- Where a stage's carriage ends, this piece guides its dust strip back down onto the body.
- Datum: ceiling of the end cap's pocket, depths downward; x outward from the carriage's centre.
- Pocket: x = 52.5 to 65.5, 47 mm wide, 6 mm deep. M3 threads in the ceiling at x = 59, y = ±10.
- Strip: 40 mm wide spring steel. Its upper face lies flat at depth 6.85 outside x = 63.5, and curves upward inside that, at 40 mm radius.
- The body's covers under the strip are extruded, so their height varies by some tenths of a millimetre.
- The strip slides past at 200 mm/s, eight hours a day, dry and slightly dusty.
- Needed: two per stage, 1,200 a year.

The pad has two tasks: press the rising strip into its curve, and leave it free where it already lies flat. Its underside therefore has two zones.

From x = 53 to 57.4 it follows an arc of 39.97 mm radius, which guides the strip's bend. From there to x = 65 it is flat at 6.35 mm depth, which is 0.5 mm above the strip where this lies flat. That gap absorbs the covers' height tolerance, so the strip isn't pinched against them.

Acetal slides dry on steel and doesn't scratch it. The block is milled from bar, 12 mm long and 38 mm wide, with 0.5 mm of room at each end of the pocket. The M3 heads go in from below onto 2.5 mm of acetal, and stay at least 0.6 mm inside the sliding face.

The part in OpenSCAD (millimetres):

```openscad
// Hold-down pad.

$fn = 96;

BODY_H = 72;
CLEARANCE = 3.4;  // M3
COUNTERBORE = 6.0;  // M3
STRIP_T = 0.15;
// the strip's way through the carriage
HUMP_H = 8.5;
HUMP_X = 31;
HUMP_ANGLE = 18;
HUMP_R = 40;
// the pad's width, and the radius of its sliding arc
SHOE_W = 38;
SHOE_R = HUMP_R - 0.03;
PAD_X = [53, 65];
PAD_SCREW_X = 59;
PAD_SCREW_Y = 10;
PAD_SEAT = 2.5;
PAD_TOP = 79;
PAD_GAP = 0.5;  // over the strip where it lies on the covers, whose height is as extruded
HUMP_RUN = HUMP_H / tan(HUMP_ANGLE);
HUMP_TANGENT = (HUMP_R + STRIP_T / 2) * tan(HUMP_ANGLE / 2);
PAD_CENTRE = [HUMP_X + HUMP_RUN + HUMP_TANGENT, BODY_H + STRIP_T + HUMP_R - PAD_TOP];
PAD_H = PAD_TOP - BODY_H - STRIP_T - PAD_GAP;
eps = 0.01;

// A hole upward from z = 0, open below.
module drilled(diameter, depth) {
    translate([0, 0, -eps])
        cylinder(d = diameter, h = depth + eps);
}

// A block from z = 0 upward or downward, cut off by the arc that the strip slides on.
module shoe_section(span, centre, height) {
    intersection() {
        translate([span[0], min(0, height)])
            square([span[1] - span[0], abs(height)]);
        translate(centre)
            circle(SHOE_R, $fn = 360);
    }
}

module pad() {
    difference() {
        rotate([90, 0, 0])
            linear_extrude(SHOE_W, center = true)
                shoe_section(PAD_X, PAD_CENTRE, -PAD_H);
        for (y = [-PAD_SCREW_Y, PAD_SCREW_Y])
            translate([PAD_SCREW_X, y, -PAD_H]) {
                drilled(CLEARANCE, PAD_H + eps);
                drilled(COUNTERBORE, PAD_H - PAD_SEAT);
            }
    }
}

pad();
```
